Behind each arc chute of our three-pole breaker, hot gas has to escape while the arc stays inside. This part is the screen between them. Three per breaker makes 300,000 a year.

It drops from above into two upright grooves. Take their floor as datum. The grooves are 23.9 mm apart over their bottoms at the datum and 24.6 mm at 34 mm height. They are 1.3 mm wide at the datum and 2 mm at the top. The chamber between them is 22 mm wide at most. Its own floor lies 3.5 mm below the datum, where it is 21.2 mm wide. Above 30.2 mm, lips of the cover leave only 22 mm of width, and a roof closes the space at 35.4 mm.

A live copper strap, 12 mm wide, runs through on the centre line from 6.5 to 10.4 mm height and is already in place. Just in front of the screen it bends down to the chamber's floor. The arc plates face the screen from 13.8 to 34 mm. Behind it the gas leaves by two ducts of at most 5 × 8.4 mm, centred 1.5 mm below the datum.

Vulcanised fibre insulates, and it doesn't melt in a short burst of hot gas as a thermoplastic would. As a flat 1 mm sheet it can be cut and perforated in one stroke of a steel-rule die.

The sheet is 23.6 mm wide, so each edge sits at least 0.8 mm inside its groove. Near the top it narrows to 21.6 mm to pass between the cover's lips. It ends at 35.3 mm, just under the roof.

The strap is there first, so the notch for it is open at the bottom and the sheet slides down over it. The notch is 12.6 mm wide, 0.3 mm clear on each side, and closes at 11.1 mm, 0.7 mm above the copper. That height is for its rounded upper corners, which clear the strap's square edges by 0.4 mm in height. If the notch closed 0.5 mm lower, they would land on those edges about 0.1 mm before the sheet reaches the floor of its grooves.

A sheet with a straight lower edge would leave the 3.5 mm between the grooves' floor and the chamber's floor open, right before the ducts, and hot gas would get out there unscreened. So the sheet has a tongue on each side of the notch, reaching 3.2 mm below the datum, 0.3 mm short of the chamber's floor. The pair is 20.6 mm wide over all. The corners where the tongues meet the sheet's lower edge stay sharp, as the chamber's walls are only 0.3 mm away. Below the copper the notch has to stay open, but there the strap's own leg stands between it and the arc; a little gas can still get round the leg's edges.

Three slots of 14 × 3.2 mm face the arc plates. Together they open about 128 mm², against at most 2 × 5 × 8.4 = 84 mm² in the ducts, so the screen isn't the narrowest point. The webs between them are 3.5 mm high, enough for the die.

CAD program (FreeCAD, mm):

```python
"""Vent baffle, upright as fitted. The floor of its grooves is at z = 9."""

import math

import FreeCAD as App
import Part
from FreeCAD import Vector

PLAY = 0.2
LAP_Z = 39.2
PAD_Z = 19.5
STRAP_W = 12
CHUTE_W = 22
CHUTE_TOP = 44.4
BAFFLE_W = 23.6
BAFFLE_Z = 9
BAFFLE_T = 1
TONGUE_W = 20.6  # over both tongues
TONGUE_Z = 5.8  # the chamber's floor is at 5.5


def outline(*corners, mirrored=False):
    """A polygon of (u, v) or (u, v, radius) corners; mirrored adds its other half."""
    if mirrored:
        corners += tuple((-u, *rest) for u, *rest in reversed(corners) if u)
    points = [Vector(c[0], 0, c[1]) for c in corners]
    arcs, ends = [], []
    for i, (u, v, *r) in enumerate(corners):
        p = points[i]
        if not r:
            arcs.append(None)
            ends.append((p, p))
            continue
        back = (points[i - 1] - p).normalize()
        ahead = (points[(i + 1) % len(points)] - p).normalize()
        angle = back.getAngle(ahead) / 2
        setback = r[0] / math.tan(angle)
        start, end = p + back * setback, p + ahead * setback
        middle = p + (back + ahead).normalize() * (r[0] / math.sin(angle) - r[0])
        arcs.append(Part.Arc(start, middle, end).toShape())
        ends.append((start, end))
    edges = []
    for i, arc in enumerate(arcs):
        if arc:
            edges.append(arc)
        edges.append(Part.LineSegment(ends[i][1], ends[(i + 1) % len(ends)][0]).toShape())
    return Part.Face(Part.Wire(edges))


def slot(z, length, width):
    """A round-ended slot along X, centred at height z."""
    r = width / 2
    x = length / 2 - r
    return Part.Face(Part.Wire([
        Part.LineSegment(Vector(-x, 0, z - r), Vector(x, 0, z - r)).toShape(),
        Part.Arc(Vector(x, 0, z - r), Vector(x + r, 0, z), Vector(x, 0, z + r)).toShape(),
        Part.LineSegment(Vector(x, 0, z + r), Vector(-x, 0, z + r)).toShape(),
        Part.Arc(Vector(-x, 0, z + r), Vector(-x - r, 0, z), Vector(-x, 0, z - r)).toShape(),
    ]))


notch, half, top = STRAP_W / 2 + 0.3, BAFFLE_W / 2, CHUTE_W / 2 - PLAY
# The notch's round corners clear the strap's square edges; the tongues' upper corners stay sharp, close to the chamber's walls
profile = outline((notch, PAD_Z + 0.6, 1), (notch, TONGUE_Z, 1), (TONGUE_W / 2, TONGUE_Z, 1), (TONGUE_W / 2, BAFFLE_Z), (half, BAFFLE_Z, 1), (half, LAP_Z - 2, 1), (top, LAP_Z - 0.3, 1), (top, CHUTE_TOP - 0.1, 1), mirrored=True)
part = profile.extrude(Vector(0, BAFFLE_T, 0))
for z in (32 - 6.7, 32, 32 + 6.7):
    part = part.cut(slot(z, 14, 3.2).extrude(Vector(0, BAFFLE_T, 0)))

result = part.translated(Vector(0, -BAFFLE_T / 2, 0))
Part.show(result)
```
